This is the outer wall of a robot vacuum dock's base, around 230 V parts. Datum: x from the middle, y toward the wall, z from the floor.

1. It stands on a tray at z 2 (half width 139.7, back y 282.2) and carries a deck at z 128 (half width 137.3, back y 279.8). Screws between those two clamp it. The upper housing, which starts at z 130, has half width 138.5 and back y 281.
2. The parked robot is a circle of radius 166 about (0, 5).
3. In front: a rubber port sleeve, 46 × 28, at x 0, z 32.5 to 60.5, gripping a wall at y 174.5; sprung 6 mm pins at x ±85.5, z 44, with 8.6 mm collars whose front lies at y 169.5 when the robot is parked and must stop 3.5 mm further forward without it; a 1.3 mm dark pane above z 62, back to y 205, for infrared beams.
4. Behind: a 27.4 × 19.8 mains inlet at x 68, z 30; an exhaust filter at x -90 to -34, z 54 to 125.
5. Hands lift the dock at both sides, y 122 to 160. There the tray has upstands, x ±133.5 to ±135.3 and up to z 16, that keep fingers from the 230 V parts.
6. 60,000 a year.

Tray and deck close the ends, so I make a wall open above and below, moulded in ABS V0 because mains parts lie inside. It is 2.4 mm thick. A draft of 0.55 degrees makes up the 1.2 mm a side between upper housing and tray.

The front is hollowed to y 174.5 for the robot. Two low cheeks reach forward beside it, with an inner radius of 169 mm at z 128, which the draft brings down to 167.8 mm at the tray; that leaves 1.8 mm. They bring the wall to where the hands grip, and notches 12 mm high above the tray let the fingertips in by about 4 mm, as far as the tray's upstands.

Slides form the openings. The contact pins run in 6.3 mm holes. Bosses on the wall's front lengthen these guides to about 7 mm, and the wall's inner face stops the collars. The pane lies in a recess on a ledge about 3 mm wide, with the wall open behind it. Eight rear slots, 3 × 60 mm, pass the exhaust, and bars 3 mm wide remain between them.

The model, in CadQuery:

```python
"""Lower housing."""

import math
import cadquery as cq

DRAFT = 1
SIDES = (1, -1)  # left, right
GROUND = 2  # the plane of tyres, caster, brushes and cloth, and the top of the dock's tray
CONTACT_X, CONTACT_Z = 85.5, 44  # charging contacts
MOP_R = 166
MOP_AT = (0, 5)
DOCK_X = 138.5
DOCK_Y = (113, 281)
DOCK_CORNER = 53
DOCK_WALL = 2.4
WAIST = 128
LOWER_DRAFT = 0.55
CHEEK_R, CHEEK_Y, HOLLOW_Y = 40, 160, 174.5  # front of the lower housing
WING_TOP = [(213, 39), (160, 38), (135, 35.5), (112, 31.5), (99, 21)]
PANE_END, PANE_Z, PANE_T = 205, 62, 1.3
GRIP_Y, GRIP_Z = (122, 160), 14
FLUE_MOUTH = 178
SEAL_X, SEAL_Z = 23, (32.5, 60.5)
INLET_AT, INLET_SIZE, EXHAUST_X, EXHAUST_Z = (68, 30), (27.4, 19.8), [-83 + 6 * k for k in range(8)], (61, 118)
PLUNGER_COLLAR_Y = 169.5

SLOPE = math.tan(math.radians(LOWER_DRAFT))


def polar(r, angle, about=(0, 0)):
    return about[0] + r * math.cos(math.radians(angle)), about[1] + r * math.sin(math.radians(angle))


def outline(*corners):
    """A closed outline. A corner is (x, y) or (x, y, radius)."""
    sketch = cq.Sketch().polygon([c[:2] for c in (*corners, corners[0])])
    for x, y, r in (c for c in corners if len(c) == 3 and c[2]):
        sketch = sketch.reset().vertices(cq.selectors.NearestToPointSelector((x, y, 0))).fillet(r)
    return sketch.reset()


def rect(x0, x1, y0, y1, r=0):
    return outline((x0, y0, r), (x1, y0, r), (x1, y1, r), (x0, y1, r))


def along_x(face, x0, x1):
    """An outline in (y, z), drawn out along x."""
    return cq.Workplane("YZ").workplane(offset=x0).placeSketch(face).extrude(x1 - x0)


def along_y(face, y0, y1):
    """An outline in (x, z), drawn out along y."""
    return cq.Workplane("XZ").workplane(offset=-y0).placeSketch(face).extrude(y0 - y1)


def cone(r, at, way=1):
    """A round wall with radius r at the waist, wider (1) or narrower (-1) toward the ground."""
    return cq.Solid.makeCone(r + way * WAIST * SLOPE, r - way * 2 * SLOPE, WAIST + 2, cq.Vector(*at, 0))


def beyond(a, b):
    """All that lies to the right of a drafted flat wall, which runs from a to b at the waist."""
    dx, dy = b[0] - a[0], b[1] - a[1]
    plane = cq.Plane((*a, WAIST), (dx, dy, 0), (dy, -dx, math.hypot(dx, dy) * SLOPE))
    return cq.Workplane(plane).rect(800, 800).extrude(100)


def tower(inset=0):
    """The lower housing: round behind, hollow in front between two cheeks."""
    height = WAIST - GROUND
    grown = height * SLOPE - inset
    x, back, corner = DOCK_X + grown, DOCK_Y[1] + grown, DOCK_CORNER + grown
    body = (
        cq.Workplane("XY")
        .placeSketch(outline((-x, 100), (x, 100), (x, back, corner), (-x, back, corner)))
        .extrude(height, taper=LOWER_DRAFT)
        .translate((0, 0, GROUND))
    )

    # cheeks
    cheek, r = (DOCK_X - CHEEK_R, CHEEK_Y + CHEEK_R), CHEEK_R - inset
    flank = beyond(polar(r, -5, cheek), (DOCK_X - inset, cheek[1] + 8))
    front = (
        cq.Workplane("XY")
        .box(70, cheek[1] - 90, WAIST + 2, centered=False)
        .translate((90, 90, 0))
        .cut(cone(r, cheek))
    )
    for tool in (flank, front):
        body = body.cut(tool).cut(tool.mirror("YZ"))

    # hollow, an arc from cheek to cheek
    end_x, end_y = polar(r, -92, cheek)
    rise = HOLLOW_Y + inset - end_y
    hollow_r = (end_x**2 + rise**2) / (2 * rise)
    return body.cut(cone(hollow_r, (0, HOLLOW_Y + inset - hollow_r), -1))


def wings(inset=0):
    """The cheeks that reach forward round the robot."""
    r, x = MOP_R + 3 + inset, DOCK_X - inset
    tip = x - (1.5 if inset else 1.2)
    rise = lambda at: MOP_AT[1] + math.sqrt(r * r - at * at)
    inner = DOCK_X - CHEEK_R + inset
    top = outline(
        *[
            (y + inset * (k == len(WING_TOP) - 1) * 0.6, z - inset, 15 * (0 < k < len(WING_TOP) - 1))
            for k, (y, z) in enumerate(WING_TOP)
        ],
        (WING_TOP[-1][0], GROUND),
        (WING_TOP[0][0], GROUND),
    )
    wing = (
        along_x(top, 60, 160)
        .cut(beyond((inner, 212), (inner, CHEEK_Y + 4)))
        .cut(beyond((inner, CHEEK_Y + 4), (106 + inset, rise(106 + inset))))
        .cut(beyond((tip, rise(tip)), (x, rise(tip))))
        .cut(beyond((x, rise(tip)), (x, 212)))
        .cut(cone(r, MOP_AT, -1))
    )
    return wing.union(wing.mirror("YZ"))


def pane_room(inset=0):
    return along_x(
        outline(
            (100, PANE_Z + inset),
            (PANE_END - inset, PANE_Z + inset, 12 - inset),
            (PANE_END - inset + 1.2, WAIST + 2),
            (100, WAIST + 2),
        ),
        -200,
        200,
    )


housing = tower().union(wings()).cut(tower(DOCK_WALL)).cut(wings(DOCK_WALL))
housing = housing.cut(pane_room(3)).cut(pane_room(-0.15).cut(tower(PANE_T)))

# finger holds
grip = outline((GRIP_Y[0] - 2, 0), (GRIP_Y[1] + 1, 0), (GRIP_Y[1], GRIP_Z, 5), (GRIP_Y[0] + 2, GRIP_Z, 5))
for s in SIDES:
    housing = housing.cut(along_x(grip, s * (DOCK_X - 5), s * 150))

# the wings' tips stand clear of the tray
housing = housing.cut(along_x(outline((90, 0), (118, 0), (108, 11, 4), (90, 13)), -150, 150))

# guides of the contacts
guide_length = PLUNGER_COLLAR_Y - 158
guide_end_r = 9 / 2 + guide_length * math.tan(math.radians(DRAFT))
guide_limit = tower(1)
for s in SIDES:
    guide = cq.Solid.makeCone(
        9 / 2, guide_end_r, guide_length, cq.Vector(s * CONTACT_X, 158, CONTACT_Z), cq.Vector(0, 1, 0)
    )
    housing = housing.union(cq.Workplane(obj=guide).cut(guide_limit))

# front openings: flue and contacts
contacts = (
    cq.Workplane("XZ", origin=(0, 100, 0))
    .pushPoints([(s * CONTACT_X, CONTACT_Z) for s in SIDES])
    .circle(6.3 / 2)
    .extrude(-70)
)
housing = housing.cut(along_y(rect(-SEAL_X, SEAL_X, *SEAL_Z, 4), 100, FLUE_MOUTH)).cut(contacts)

# rear openings: exhaust slots and inlet
exhaust = (
    cq.Workplane("XZ", origin=(0, DOCK_Y[1] - 4, 0))
    .pushPoints([(x, sum(EXHAUST_Z) / 2) for x in EXHAUST_X])
    .slot2D(EXHAUST_Z[1] - EXHAUST_Z[0] + 3, 3, 90)
    .extrude(-50)
)
inlet = rect(
    INLET_AT[0] - INLET_SIZE[0] / 2,
    INLET_AT[0] + INLET_SIZE[0] / 2,
    INLET_AT[1] - INLET_SIZE[1] / 2,
    INLET_AT[1] + INLET_SIZE[1] / 2,
    1,
)
housing = housing.cut(exhaust).cut(along_y(inlet, DOCK_Y[1] - 4, 330))

result = housing
```
